- Front half of a small centrifugal pump for pesticide, on a spraying drone.
- Datum: the joint face with the pump's flat rear wall. Distances run forward along the axis.
- The impeller is 42 mm across and reaches 16 mm. It turns on a fixed 4 mm spindle whose front end, at 22 mm, needs support. A thrust washer bears at 16 mm.
- Rear wall: four 3.5 mm screws on a 64 mm circle, put in from the front. The seal is a 51.5 x 1.5 mm O-ring.
- Inlet: a rubber grommet for a 22 mm pipe, from 24 to 34 mm. Nothing may pass 40 mm.
- Outlet: hose 10 x 6.5 mm, leaving sideways.
- 5 litres a minute at 1.5 bar.
- 50,000 a year.

Pesticide and volume point to moulded polypropylene; 30 percent glass keeps the joint stiff. At 1.5 bar the 53 mm seal circle pushes with 330 N, about 83 N a screw.

The chamber is 48 mm across and 17 mm deep, 1 mm past the impeller's vanes, with a side wall of about 3.5 mm, a front of 3 mm and a rim of about 5 mm over the 9 mm next to the joint. A groove 1.15 mm deep squeezes the O-ring by 0.35 mm.

The inlet is a 22 mm spigot that ends at 35 mm. Inside it, three 2 mm ribs carry a small hub with a 4.1 mm hole, which holds the spindle's front end and backs the thrust washer while liquid passes round it.

The outlet barb points straight out at 9 mm from the joint. The mould parts through it, and one slide cores its 4.8 mm bore. The barb is 6.4 mm across at its tip, so that the hose's 6.5 mm bore starts on it, 7.8 mm at its crest and 7 mm at the neck behind it. The tip's wall is 0.8 mm; round a 6.2 mm bore the same wall would make the tip 7.8 mm, 1.3 mm more than the hose's bore, and the hose could not be started. With its draft the bore is 4.4 mm at the chamber, where 5 litres a minute run at 5.5 m/s; that is a velocity head of 0.15 bar, which the pump's speed must cover.

CAD program (OpenSCAD, mm):

```openscad
// Pump housing. The joint face lies at z = 44 and forward is -z: a distance from the joint is 44 - z.

$fn = 180;

PUMP_SCREW_R = 32;
PUMP_FACE = 24;
PUMP_OUTLET = 35;
PUMP_RIM = 44;
PUMP_BORE = 48;
PUMP_SPIGOT = 22;
BARB_TIP = 48;
PUMP_INLET = 9;
INLET_D = 18;
SPINDLE_D = 4;
SPINDLE_Z = 22;
PUMP_BUSH_Z = 29.5;
PUMP_SEAL_D = 53;  // O-ring 51.5 x 1.5
eps = 0.01;

// A round boss or hole, d across at z0, narrowing by the draft toward z1.
// Both ends run on along the same cone by over.
module rod(d, z0, z1, draft = 0, over = 0) {
    h = abs(z1 - z0);
    translate([0, 0, z0])
        rotate([z1 < z0 ? 180 : 0, 0, 0])
            translate([0, 0, -over])
                cylinder(h = h + 2 * over,
                         r1 = d / 2 + over * tan(draft),
                         r2 = d / 2 - (h + over) * tan(draft));
}

// A solid bowl with a round lower edge; its top runs on by eps.
module bowl(r_top, z_top, r_bottom, z_bottom, r) {
    lean = atan((r_top - r_bottom) / (z_top - z_bottom));
    centre = [r_bottom - r / tan((90 + lean) / 2), z_bottom + r];
    steps = 24;
    rotate_extrude()
        polygon(concat(
            [[0, z_bottom]],
            [for (i = [0 : steps])
                let (a = -90 + (90 - lean) * i / steps)
                centre + r * [cos(a), sin(a)]],
            [[r_top, z_top], [r_top, z_top + eps], [0, z_top + eps]]));
}

module at_screws() {
    for (k = [0 : 3])
        rotate([0, 0, 45 + 90 * k])
            translate([PUMP_SCREW_R, 0, 0])
                children();
}

// Turns z to +x, on the axis of the outlet.
module outlet() {
    translate([0, 0, PUMP_OUTLET])
        rotate([0, 90, 0])
            children();
}

module shell() {
    rod(PUMP_SPIGOT, PUMP_FACE, PUMP_INLET, 0.5);
    // the spigot's root, sunk into the floor
    translate([0, 0, PUMP_FACE - eps])
        cylinder(h = 1, d = PUMP_SPIGOT - eps);
    bowl(PUMP_BORE / 2 + 3.5, PUMP_OUTLET, PUMP_BORE / 2 + 3.1, PUMP_FACE, 3);
    rod(PUMP_BORE + 10, PUMP_OUTLET, PUMP_RIM, 1);
    at_screws() rod(10, PUMP_OUTLET, PUMP_RIM, 1);
    // barb for hose 10 x 6.5, whose bore starts on its tip
    outlet()
        rotate_extrude()
            polygon([[0, 20], [5.5, 20], [5.5, 33], [3.5, 33], [3.5, 42],
                     [3.9, 42], [3.2, BARB_TIP], [0, BARB_TIP]]);
}

// a spider in the inlet holds the spindle's front end
module spider() {
    h = PUMP_FACE - PUMP_INLET;
    inset = h * tan(0.6);
    rod(7.4, PUMP_INLET, PUMP_BUSH_Z - 1.5, 0.6);
    for (k = [0 : 2])
        rotate([0, 0, 120 * k])
            translate([6, 0, PUMP_INLET])
                linear_extrude(height = h, scale = [1 - 2 * inset / 7, 1 - 2 * inset / 2])
                    square([7, 2], center = true);
}

module seal_groove() {
    rotate_extrude()
        translate([PUMP_SEAL_D / 2 - 1, PUMP_RIM - 1.15])
            square([2, 1.15 + eps]);
}

difference() {
    union() {
        difference() {
            shell();
            bowl(PUMP_BORE / 2, PUMP_RIM, PUMP_BORE / 2 - 0.3, PUMP_FACE + 3, 1.5);
            rod(INLET_D, PUMP_FACE + 3, PUMP_INLET, 0.6, eps);
        }
        spider();
    }
    rod(SPINDLE_D + 0.1, SPINDLE_Z - 0.5, PUMP_BUSH_Z);
    rod(3.4, SPINDLE_Z, PUMP_INLET, 0.6, eps);
    outlet() rod(4.8, BARB_TIP, 20, 0.5, eps);
    seal_groove();
    at_screws() rod(3.8, PUMP_OUTLET, PUMP_RIM, -0.6, eps);
}
```
